The turret of a bench hardness tester has three stations, and at each a 10 mm roller drops into a V notch in the turret's rim. This spring alone carries the roller's arm. It must press the roller in with about 4.5 N, let it rise 1.2 mm onto the plain rim, and give it no play along the rim.

From the roller's axis, the arm has a flat face 0.3 mm outward, reaching from 6.5 to 17.5 mm along the rim, with M2.5 threads at 9.3 and 14.7 mm. A fixed post has a face square to that one at 44 mm, with M2.5 threads 7 and 13 mm outward. The rim itself passes 3.8 mm inward of the roller's axis. The place is dry and indoors; 400 springs are needed a year.

The roller has to move freely in and out but not along the rim, so the spring is a flat blade that runs along the rim. Side load from the notch then pulls or pushes on the blade's length, where it is stiff.

It is laser cut from hard 301 strip, 10 mm wide and 0.6 thick, and bent once into an L with a 2.5 mm inside radius. The long leg takes the arm and the foot lies on the post. Forming leaves the angle 6° more open than it sits, which is 44 x sin 6° = 4.6 mm of deflection at the roller and gives the 4.5 N.

On the rim the deflection grows to 5.8 mm and the force to about 5.7 N. Across a 2.9 mm screw hole in the foot that makes 5.7 x 44 / (7.1 x 0.6² / 6) = 590 MPa. Hard spring strip stays elastic; mild steel wouldn't.

The part in build123d (millimetres):

```python
"""Detent spring."""

from build123d import *

X, Y, Z = Vector(1, 0, 0), Vector(0, 1, 0), Vector(0, 0, 1)
CUT = Mode.SUBTRACT
CLEAR = {2: 2.4, 2.5: 2.9, 3: 3.4, 4: 4.5, 5: 5.5, 6: 6.6}


def grid(xs, ys, z=0):
    return [Vector(x, y, z) for x in xs for y in ys]


def at(origin, z_dir=Z, x_dir=None):
    """The place of a piece whose own z points along z_dir."""
    return Location(Plane(origin=origin, x_dir=x_dir, z_dir=z_dir))


DETENT_T, DETENT_W, DETENT_L, DETENT_FOOT, DETENT_BEND = 0.6, 10, 44, 17, 2.5  # its leaf spring, which presses with 4.5 N
DETENT_LEG = (-17.5, -6.5)
DETENT_ARM_SCREWS, DETENT_FOOT_SCREWS = grid([-DETENT_T / 2], (-9.3, -14.7)), grid((7, 13), [DETENT_T - DETENT_L])


def outline(corners, plane=Plane.XY):
    """A sketch through corners (u, v) or (u, v, radius); a negative radius is a chamfer."""
    with BuildSketch(plane) as sketch:
        Polygon(*[c[:2] for c in corners], align=None)
        for u, v, radius in [c for c in corners if len(c) > 2]:
            corner = sketch.vertices().sort_by_distance((u, v, 0))[0]
            fillet(corner, radius) if radius > 0 else chamfer(corner, -radius)
    return sketch.sketch


def pins(places, along, d, length, mode=Mode.ADD):
    with Locations(*[at(p, along) for p in places]):
        Cylinder(d / 2, length, align=(Align.CENTER, Align.CENTER, Align.MIN), mode=mode)


def holes(places, along, d, depth):
    pins(places, along, d, depth, CUT)


t, half = DETENT_T, DETENT_T / 2
with BuildPart() as spring:
    extrude(outline([(-half, DETENT_LEG[1]), (-half, -DETENT_L, DETENT_BEND + t), (DETENT_FOOT, -DETENT_L), (DETENT_FOOT, t - DETENT_L), (half, t - DETENT_L, DETENT_BEND),
                     (half, DETENT_LEG[1])]), DETENT_W / 2, both=True)
    holes(DETENT_ARM_SCREWS, X, CLEAR[2.5], t)
    holes(DETENT_FOOT_SCREWS, -Y, CLEAR[2.5], t)

result = spring.part
```
